Status lamps on the underside of a circuit board shine out through a clear pipe in the floor of the case. Later the case is filled with liquid potting, which must not get between lamps and pipe. This part keeps that short path open.

- Datum is the inside of the floor. The board's underside lies 3.7 mm above it.
- The pipe is 3.7 mm across and stands 2 mm above the floor. Its end is chamfered by 0.3 mm.
- The lamps sit centrally over the pipe.
- The part is put in place first. The board is then lowered onto it and screwed to posts, without a view of this spot.
- The potting is poured under vacuum. The part must therefore hold up to 0.1 MPa: first from the air shut in it, then from the potting when the vacuum is let go.
- It stays in the potting for the life of the unit, from -40 to about 90 °C.
- Yearly need: 200,000.

A short silicone tube is enough, because floor and board close its two ends. It is 4.5 mm long when free and is pressed to 3.7 mm, a squeeze of 0.8 / 4.5 = 18%. If the board sat 0.3 mm too high, 0.5 mm of squeeze would still be left to hold back the potting. Silicone of 50 Shore A has a modulus of about 2 MPa, so the ends press with about 2 x 0.18 = 0.36 MPa, or 2 x 0.5 / 4.5 = 0.22 MPa with the board too high. Both are above the 0.1 MPa that the vacuum asks for.

The 3.5 mm bore is slightly tighter than the 3.7 mm pipe. The tube therefore grips the pipe and stays upright and centred while the board comes down unseen. The bore is still wider than the pipe's flat end, 3.7 - 0.6 = 3.1 mm, so it doesn't cover it.

At 7 mm outside, the wall is 1.75 mm thick. Silicone is soft enough to follow the board's surface and keeps its spring from -40 to 90 °C. Both ends are plain and alike, so the tube cannot be fitted the wrong way round. It is moulded.

The part in FreeCAD (millimetres):

```python
"""Light seal. Squeezed between floor and board, it keeps the potting out of the way from the lamps to the pipe."""

import FreeCAD as App
import Part
from FreeCAD import Vector

LIGHT_SEAL = (3.5, 7, 4.5)


def tube(bore, outside, start, end):
    base = Vector(0, 0, start)
    body = Part.makeCylinder(outside / 2, end - start, base)
    return body.cut(Part.makeCylinder(bore / 2, end - start, base))


bore, outside, length = LIGHT_SEAL

result = tube(bore, outside, 0, length)
Part.show(result)
```
